Front wall of the open ballast box on a counterbalanced lift.

- The box holds seven loose steel blocks, 14.4 kg each and 190 mm tall, standing on its floor. Five stand side by side against this wall, two behind them.
- The side walls are 282 mm apart inside and 118 mm high. The floor is 4 mm steel plate and ends flush with this wall's outer face.
- When the lift stops dead against a kerb, all the blocks push forward with about their own weight, 1 kN. They must neither slide out nor topple over the wall.
- Blocks are lifted in and out by hand from above.
- Outdoor storage; 150 a year.

A flat plate is enough here: 4 mm S235, laser-cut and welded to the floor and the side walls, then powder coated with the box. It is 281.5 mm wide, which leaves 0.25 mm at each end. At 282 mm, as wide as the space between the sides, it would have no play to go in.

Height is the choice that matters. The blocks' centre of gravity is 95 mm up, so a lower wall could let them tip over its edge. At 100 mm the wall stops them above that point, and it stays below the 118 mm sides. The top edge is broken by 0.3 mm on both faces before coating, for the hands that lift the blocks and so that the powder covers it; on a square edge the coat would be thin.

For strength, the floor joint alone isn't enough. If it carried everything, a push of 1 kN at 95 mm would bend the plate's foot with 95 N m. Over 281.5 x 4 mm that is about 127 MPa, against a yield of 235.

The plate would bear that, but the floor weld wouldn't. The floor ends flush outside, which leaves no corner for a fillet, and inside the blocks stand in its way. A seam from outside that goes 2 mm deep would see about 506 MPa. So the wall's two ends are welded to the side walls as well, from outside and over the full 100 mm. With the push spread over its height, the plate then carries it from side to side even without the floor: 1 kN over 282 mm bends it with 35 N m, about 132 MPa over 100 x 4 mm. The push can spread so: to bring it from 95 down to 50 mm takes 45 N m, and the weight of the front five blocks, 175 mm deep, can give up to 62. The side walls end flush too, so their seams also go 2 mm deep, but each has only to hold half the push: 500 N over 100 x 2 mm is 2.5 MPa.

The model, in CadQuery:

```python
"""Box front, drawn lying flat: x runs across the box, y up from its floor, and z = 0 is the middle of the plate."""

import cadquery as cq

BOX_T = 4
BOX_Y = (186, 143)
FIT_GAP = 0.25  # a side, where a cut piece goes between folded walls
BREAK = 0.3  # cut edges that a hand meets are broken so wide


def make_box_front():
    """Its ends are welded to the side walls over their full height; the floor's seam alone is too shallow to hold it."""
    half = BOX_Y[1] - BOX_T / 2 - FIT_GAP
    return (
        cq.Workplane("XY")
        .box(2 * half, 100, BOX_T, centered=(True, False, True))
        .faces(">Y")
        .edges("|X")
        .chamfer(BREAK)  # the top edge, on both faces
    )


result = make_box_front()
```
